- Work surface of a robot inspection cell, above its switchgear. Origin at centre, y rearward.
- Sits in a 1,100 mm square opening on nine M8 pads: x −500/0/500, y −420/−180/510, each straying 1 mm.
- Arm foot at (325, −300), turned 135°: M8 on a 170 square; 6 mm dowels at (351.2, −189.0), (214.0, −326.2); 180 mm cable opening. Reversing moment 157 N m.
- Station mounts, M8: x −507/−311, y −505/−145; x −330/30, y 311/507. Cable seals, 40 mm: (−462, −65), (110, 462).
- M5: tapped tray stand x 199/447, y 165/195; tapped store x 82/538, y 320/410; ioniser x 300/500, y 455/485; earth (120, −330).
- Bin pins, 5 mm: (63.5, −225), (−107.5, −285), (38, −202), (−82, −308).
- Lock cable, 12 mm: (480, −488).
- Air windows 190 × 70, M5 at ±108 lengthwise: (−150/90/330, −493); turned 90°, (−493, 105/345), (493, 0).
- Under 80 kg; 12 a year.

Everything that must keep its place stands on this one plate, so it has to be flat, stiff and thick enough to hold threads. I take 20 mm aluminium tooling plate, which arrives flat. An M8 thread gets up to 20 mm of depth, two and a half diameters. The finished deck weighs about 59 kg; steel of the same thickness would be about 172 kg, far over the limit.

The outline, air windows and large openings are laser cut. Threads and dowel holes follow in a jig, because the arm's taught positions depend on them. Dowel and pin holes are reamed 0.02 mm under size, so the pins stay in the deck when the arm or bin is lifted off.

The nine holes over the pads are 10 mm for M8, which absorbs the frame's 1 mm of stray. Welded pads stray in height too, and nine tight M8 screws would bend the flat plate to them. So the deck is first laid on loose, and any gap at a pad is filled with shims before the screws are tightened. At 1,096 mm square the plate leaves 2 mm all round, a gap that sealant can close. Anodising keeps the surface hard and easy to wipe. It also insulates, and an earth terminal screwed down on the film would leave the deck unearthed above the switchgear. So the earth hole's thread and a 15 mm spot round it on the underside are masked and stay bare. The reamed holes are plugged in the bath, since the film would tighten them.

The part in CadQuery (millimetres):

```python
"""Deck."""

import cadquery as cq

HALF = 625  # centre to an outer face
POST = 75
OPENING = 2 * (HALF - POST)
BEARER_Y = (-420, -180, 510)
PAD_X = (-500, 0, 500)
DECK_Z, DECK_T, DECK = 920, 20, OPENING - 4
RETURN_WINDOW = (190, 70)
RETURN_AT = 493
RETURN_FRONT, RETURN_LEFT, RETURN_RIGHT = (-150, 90, 330), (105, 345), (0,)  # the windows' places along each edge
GRILLE_SCREWS = [(-108, 0), (108, 0)]
DECK_EARTH = (120, -330)  # its thread and a 15 mm spot round it on the underside are masked from the anodising
ARM_AT, ARM_FACING = (325, -300), 135  # its foot faces the middle of the deck
CLEAR = {3: 3.4, 4: 4.5, 5: 5.5, 6: 6.6, 8: 9, 10: 11}
REAMED = 0.02  # dowel and pin holes are so much under size, and plugged while the deck is anodised
LOOSE = {5: 7, 6: 8, 8: 10, 10: 13}  # holes for screws that go into the weldment, whose places stray by 1
BASE_BOLTS = 170
BASE_DOWEL = (60, 97)
STATIONS = [(-385, -405, 90), (-230, 385, 0)]  # x, y and turn of each station's own origin, from which its mounts and cable seal are placed
DAMPERS = [(x, y) for x in (-100, 260) for y in (-74, 122)]
STAND_X = 295
STAND_Y = 180
LEG_X = (-96, 152)
LOW_SHELF_AT = (310, 365)
LOW_POST_AT = (228, 45)
BIN = (165, 100, 75)
BIN_AT = (-22, -255)
IONISER, IONISER_AT = (180, 70, 185), (400, 470)
STATION_CABLES, DECK_CABLE_D, DECK_ARM_HOLE = (340, 77), 40, 180
LOCK_LEAD_AT, LOCK_LEAD_HOLE = (480, -488), 12  # the window locks' cable goes down here


def corners(x, y, about=(0, 0)):
    return [(about[0] + i * x, about[1] + j * y) for i in (-1, 1) for j in (-1, 1)]


BASE_DOWELS = [(BASE_DOWEL[0], -BASE_DOWEL[1]), (BASE_DOWEL[0], BASE_DOWEL[1])]


def box_feet(size, at=(0, 0)):
    """Screw holes in the two mounting flanges of a bought case."""
    return corners(size[0] / 2 + 10, size[1] / 2 - 20, at)


def place_at(x, y, z=0, turn=0):
    return cq.Location(cq.Vector(x, y, z), cq.Vector(0, 0, 1), turn)


def on_deck(place, points):
    return [(place * place_at(*p)).toTuple()[0][:2] for p in points]


BASE = place_at(*ARM_AT, DECK_Z, ARM_FACING)
STATION_PLACES = [place_at(x, y, DECK_Z, turn) for x, y, turn in STATIONS]
DECK_SCREWS = [(x, y) for x in PAD_X for y in BEARER_Y]
LEG_SCREWS = [(x, y) for x in LEG_X for y in (-15, 15)]
RETURNS = [place_at(x, -RETURN_AT) for x in RETURN_FRONT]
RETURNS += [place_at(side * RETURN_AT, y, turn=90) for side, ys in ((-1, RETURN_LEFT), (1, RETURN_RIGHT)) for y in ys]
BIN_PINS = [(s * x, s * y) for s in (-1, 1) for x, y in ((BIN[0] / 2 + 3, 30), (60, BIN[1] / 2 + 3))]  # the bin lifts out from between them

plate = (
    cq.Workplane("XY")
    .box(DECK, DECK, DECK_T, centered=(True, True, False))
    .edges("|Z")
    .fillet(10)
    .faces(">Z")
    .workplane(origin=(0, 0, 0))
    .pushPoints([ARM_AT])
    .hole(DECK_ARM_HOLE)
    .pushPoints([p for place in STATION_PLACES for p in on_deck(place, [STATION_CABLES])])
    .hole(DECK_CABLE_D)
    .pushPoints([LOCK_LEAD_AT])
    .hole(LOCK_LEAD_HOLE)
    .pushPoints(DECK_SCREWS)
    .hole(LOOSE[8])  # gaps at the pads are shimmed before these screws are tightened
    .pushPoints(on_deck(BASE, corners(BASE_BOLTS / 2, BASE_BOLTS / 2)) + [p for place in STATION_PLACES for p in on_deck(place, DAMPERS)])
    .hole(8)
    .pushPoints(on_deck(BASE, BASE_DOWELS))
    .hole(6 - REAMED)
    .pushPoints(on_deck(place_at(STAND_X, STAND_Y), LEG_SCREWS) + corners(*LOW_POST_AT, LOW_SHELF_AT))
    .hole(CLEAR[5])
    .pushPoints(box_feet(IONISER, IONISER_AT) + [DECK_EARTH])
    .hole(5)
    .pushPoints(on_deck(place_at(*BIN_AT), BIN_PINS))
    .hole(5 - REAMED)
    .pushPoints([p for at in RETURNS for p in on_deck(at, GRILLE_SCREWS)])
    .hole(5)
)

window = cq.Workplane("XY").rect(*RETURN_WINDOW).extrude(DECK_T).edges("|Z").fillet(10)
for at in RETURNS:
    plate = plate.cut(cq.Workplane(obj=window.val().moved(at)))

result = plate
```
